- Part of the head on a forklift's lift ram, where a chain runs over a wheel between two steel cheeks.
- It keeps a slack chain from climbing off the wheel, and holds the cheeks' upper ends at their distance.
- Datum: the head's underside, on the ram's axis.
- Cheeks: 42 mm apart inside, 84 mm wide at the top, ending 210 mm above the datum.
- Wheel: axis at 110 mm, flanges 80 mm in radius, chain seat 66 mm. The chain's outer edge runs at 84 mm.
- An M12 screw with an 18 mm head is dropped in on the axis, from above, after the head is welded and before the wheel goes in.
- It carries no lifting load, only the slack chain.
- One a truck, 200 a year.

To come off, the chain has to rise 14 mm, from its seat to the top of the flanges. A plate set close over it prevents that. With its top 2 mm below the cheeks' ends, a 10 mm plate has its underside at 198 mm; the chain's outer edge passes at 194 mm, so the gap is 4 mm.

The piece is a rectangle, 42 × 76 mm, laser-cut from S355 and welded between the cheeks. The 42 mm sets their distance. It stops 4 mm short of their edges on both sides, which leaves a corner for the weld.

One hole, 19 mm across, lies on the ram's axis. The M12 screw's 18 mm head drops through it, and so does the key. Without it a long key couldn't reach the screw straight from above.

CAD program (build123d, mm):

```python
"""Chain guard. z = 0 is its underside, 198 mm above the head's underside; the ram's axis is z."""

import math
from functools import cache
from build123d import *

HEAD_GAP = 42
HEAD_CHEEK_T = 10
UP = (0, 0, 1)
CUT = Mode.SUBTRACT


def outline(*corners):
    """A closed outline; a third number rounds that corner."""
    spots, ends = [Vector(c[0], c[1]) for c in corners], []
    for k, c in enumerate(corners):
        here = spots[k]
        back, on = (spots[k - 1] - here).normalized(), (spots[(k + 1) % len(spots)] - here).normalized()
        if len(c) > 2 and c[2]:
            half = math.acos(back.dot(on)) / 2
            leg = c[2] / math.tan(half)
            ends.append((here + back * leg, here + (back + on).normalized() * (c[2] / math.sin(half) - c[2]), here + on * leg))
        else:
            ends.append((here,))
    edges = []
    for this, following in zip(ends, ends[1:] + ends[:1]):
        if len(this) == 3:
            edges.append(Edge.make_three_point_arc(*this))
        if (this[-1] - following[0]).length > 1e-6:
            edges.append(Edge.make_line(this[-1], following[0]))
    face = Face(Wire(edges))
    return face if face.normal_at().Z > 0 else -face


def block(x0, x1, y0, y1, z0, z1, r=0, mode=Mode.ADD):
    """A block with upright corners of radius r."""
    extrude(Pos(0, 0, z0) * outline((x0, y0, r), (x1, y0, r), (x1, y1, r), (x0, y1, r)), z1 - z0, dir=UP, mode=mode)


def boss(d, at, along, length, mode=Mode.ADD):
    add(Solid.make_cylinder(d / 2, length, Plane(at, z_dir=along)), mode=mode)


def drilled(d, at, along, depth):
    boss(d, at, along, depth, CUT)


HEAD_HALF = 42


@cache
def make_chain_guard():
    with BuildPart() as guard:
        block(-HEAD_GAP / 2, HEAD_GAP / 2, 4 - HEAD_HALF, HEAD_HALF - 4, 0, HEAD_CHEEK_T)
        drilled(19, (0, 0, 0), UP, HEAD_CHEEK_T)  # lets the M12 screw's head and its key through
    return guard.part


result = make_chain_guard()
```
